- Closes a preloaded bearing pair on the end of a ball screw, and must then stay exactly where it was set.
- Screw end: M12 × 1 thread. Measured from the 16 mm collar that the part presses on, 10.6 mm of journal remains.
- It lies in a fixed bore 35 mm in diameter and is tightened from the shaft's end, through that bore.
- Once set, it can be reached from above through a window 24 mm wide.
- Thrust: 1.2 kN, in both directions, on top of the preload.
- Turns at up to 3,000 rpm, reversing often.
- The thread must not be damaged, as the bearings may need replacing.
- Quantity: 1,500 a year.

A deep socket reaches down the bore, so the nut is a hexagon. At 22 mm across flats it is 25.4 mm over corners, which leaves about 4.8 mm all round for the socket's wall. C45 hexagon bar supplies the flats; a sawn slug is faced and tapped on a lathe, then blackened.

It is 8 mm thick, eight turns of the fine thread, and fits the 10.6 mm of journal. Both faces are chamfered at 30° down to 20 mm, which still covers the 16 mm collar.

Reversing would loosen a plain nut. One flat therefore has an M4 cross thread for a set screw, tightened through the window. The wall there is 5 mm, so a 5 mm screw ends flush. Its brass tip grips the thread without marking it.

The part in build123d (millimetres):

```python
"""Lock nut, its axis along z. The flat with the set screw looks toward -Y here; on the screw it is turned up to the window."""

import math
from build123d import *

lead_in = 0.5
journal_d = 12
lock_nut_af, lock_nut_t, lock_nut_face, lock_nut_cone, lock_nut_mouth = 22, 8, 20, 30, 0.2
set_screw_d = 4
HIGH = (Align.CENTER, Align.CENTER, Align.MAX)


def front(y, points):
    """Places on a face that looks toward -Y."""
    return [Location((x, y, z), (90, 0, 0)) for x, z in points]


def top(z, points):
    return [Location((x, y, z)) for x, y in points]


def under(z, points):
    return [Location((x, y, z), (180, 0, 0)) for x, y in points]


def bored(d, depth, mouth=lead_in):
    """A bore with a lead-in chamfer, at the current locations."""
    Cylinder(d / 2, depth, align=HIGH, mode=Mode.SUBTRACT)
    Cone(d / 2, d / 2 + mouth, mouth, align=HIGH, mode=Mode.SUBTRACT)


corner = lock_nut_af / math.sqrt(3)
drop = (corner - lock_nut_face / 2) * math.tan(math.radians(lock_nut_cone))
with BuildPart() as nut:
    with BuildSketch():
        RegularPolygon(lock_nut_af / 2, 6, major_radius=False)
    extrude(amount=lock_nut_t)
    with BuildSketch(Plane.XZ):
        Polygon((0, 0), (lock_nut_face / 2, 0), (corner, drop), (corner + 1, lock_nut_t / 2), (corner, lock_nut_t - drop), (lock_nut_face / 2, lock_nut_t), (0, lock_nut_t), align=None)
    revolve(axis=Axis.Z, mode=Mode.INTERSECT)
    with Locations(top(lock_nut_t, [(0, 0)]) + under(0, [(0, 0)])):  # M12 x 1
        bored(journal_d, lock_nut_t, lock_nut_mouth)
    with Locations(front(-lock_nut_af / 2, [(0, lock_nut_t / 2)])):  # M4 for the set screw
        Hole(set_screw_d / 2, lock_nut_af / 2)

result = nut.part
```
